A removable hatch on an outdoor electronics box needs a seal against rain and spray, to IP54. All positions are from the centre of the opening, which is 600 × 250 mm with 15 mm corner radii.

The hatch is 1.5 mm aluminium sheet, 656 × 306 over its edges, which are folded away from the box with an outer bend radius of 3 mm. Twelve thumb screws pull it on by hand: at 0, ±156 and ±312 across, 137 above and below, and at ±312 on the middle line. Each screws into a nut whose round head is 10 mm across and stands 2 mm proud of the wall. The hatch stops on these heads, so the gap is 2 mm. The sheet must not bow between screws. The hatch comes off at every battery change. We need 20 a year.

The nut heads fix the gap at 2 mm, so I use 3 mm closed-cell EPDM sponge, squeezed by a third. It is cut flat from sheet by laser, which needs no die for 20 pieces.

A thin hatch closed by hand can't press a wide seal. The strip is only 8 mm wide and runs round the outside, 650 × 300 mm. It ends where the hatch's bends begin, and there the folded edge makes the sheet stiffest.

The screws lie inside that line, so each gets a round pad 21 mm across that joins the strip, with a 10.4 mm hole round the nut's head. The pads end 1.5 mm short of the opening. The whole seal covers about 17,000 mm². At 35 kPa that is 600 N, or 50 N a screw, which fingers on a thumb screw can give.

The model, in CadQuery:

```python
"""Hatch gasket."""

import cadquery as cq

SKIN = 1.5
GASKET_T = 3
HATCH_OPENING = (600, 250)
HATCH_LAP = 28
HATCH_GASKET_W = 8
HATCH_SCREWS = [(i / 2 * (HATCH_OPENING[0] / 2 + 12), j * (HATCH_OPENING[1] / 2 + 12)) for j in (-1, 0, 1) for i in range(-2, 3) if j or abs(i) == 2]


def discs(points, d):
    return cq.Workplane("XY").pushPoints(points).circle(d / 2).extrude(GASKET_T)


def rounded_plate(length, width, radius):
    return (
        cq.Workplane("XY")
        .box(length, width, GASKET_T, centered=(True, True, False))
        .edges("|Z")
        .fillet(radius)
    )


HATCH = [size + 2 * HATCH_LAP for size in HATCH_OPENING]

gasket = (
    rounded_plate(HATCH[0] - 4 * SKIN, HATCH[1] - 4 * SKIN, 3)
    .cut(rounded_plate(*[size - 4 * SKIN - 2 * HATCH_GASKET_W for size in HATCH], 8))
    .union(discs(HATCH_SCREWS, 21))
    .cut(discs(HATCH_SCREWS, 10.4))
)

result = gasket
```
